- Job: holds the outer ring of a robot joint's main bearing in its seat, and carries the joint's grease seal.
- Datum: joint axis, z from the output face.
- Bearing: outer ring 100 mm, free face at z = 18, reaching in to 85 mm diameter. It stands 0.2 mm out of its seat.
- Seat: a 122 mm recess, with twelve M4 threads on a 108 mm circle.
- Seal: 78 × 88 × 5 mm, between z = 11.5 and 16.5.
- Turning parts: a rim up to z = 10 outside 60 mm radius, a lug inward to 61.5 mm radius, and a web below it that reaches z = 5.6 near the screws.
- Load: 450 N m of tilt through the bearing, whose rollers run on an 84.2 mm circle.
- 70 a year.

Everything about this ring is concentric, so it is turned from 7075 in one piece, drilled, and nickel-plated.

It fills the height on offer: from z = 10.5, half a millimetre above the turning rim, to the bearing at z = 18. At 121.84 mm outside it centres in the recess and clears the lug by 0.6 mm. Because the bearing stands proud, the ring presses on it and not on the seat.

The worst screw takes 4 × 450 / (12 × 0.0842) = 1.8 kN from the tilt. If the ring's outer edge touches the seat, at 60.4 mm radius inside its chamfer, leverage raises that by (60.4 - 46.5) / (60.4 - 54), to 3.9 kN. A class 12.9 M4 bears about 8.5 kN.

The seal sits in an 88 mm bore against a 1.5 mm lip. The screw heads end at z = 6.5, about 0.9 mm above the web.

The model, in OpenSCAD:

```openscad
// Bearing retainer.

$fn = 192;

eps = 0.01;

SLIP = 0.08;
LEAD = 0.5;  // lead-in chamfers
CLEAR = 4.5;  // M4, ISO 273 medium
ROLLER_Z = 18;
SEAL_RO = 44;
SEAL_Z = 11.5;
SEAL_B = 5;
RETAINER_R = 61;
RETAINER_Z = 10.5;
RETAINER_BOLT_R = 54;
RETAINER_BOLTS = 12;
RETAINER_EDGE = 0.3;

module through(r, count, d, z0, z1) {
    for (k = [0 : count - 1])
        rotate([0, 0, 360 * k / count])
            translate([r, 0, z0 - eps])
                cylinder(d = d, h = z1 - z0 + 2 * eps);
}

module retainer_profile() {
    ro = RETAINER_R - SLIP;
    polygon([
        [SEAL_RO, RETAINER_Z + LEAD],
        [SEAL_RO + LEAD, RETAINER_Z],
        [ro - RETAINER_EDGE, RETAINER_Z],
        [ro, RETAINER_Z + RETAINER_EDGE],
        [ro, ROLLER_Z - LEAD],
        [ro - LEAD, ROLLER_Z],
        [SEAL_RO - 1, ROLLER_Z],
        [SEAL_RO - 1, SEAL_Z + SEAL_B],
        [SEAL_RO, SEAL_Z + SEAL_B]
    ]);
}

module retainer() {
    difference() {
        rotate_extrude() retainer_profile();
        through(RETAINER_BOLT_R, RETAINER_BOLTS, CLEAR, RETAINER_Z, ROLLER_Z);
    }
}

retainer();
```
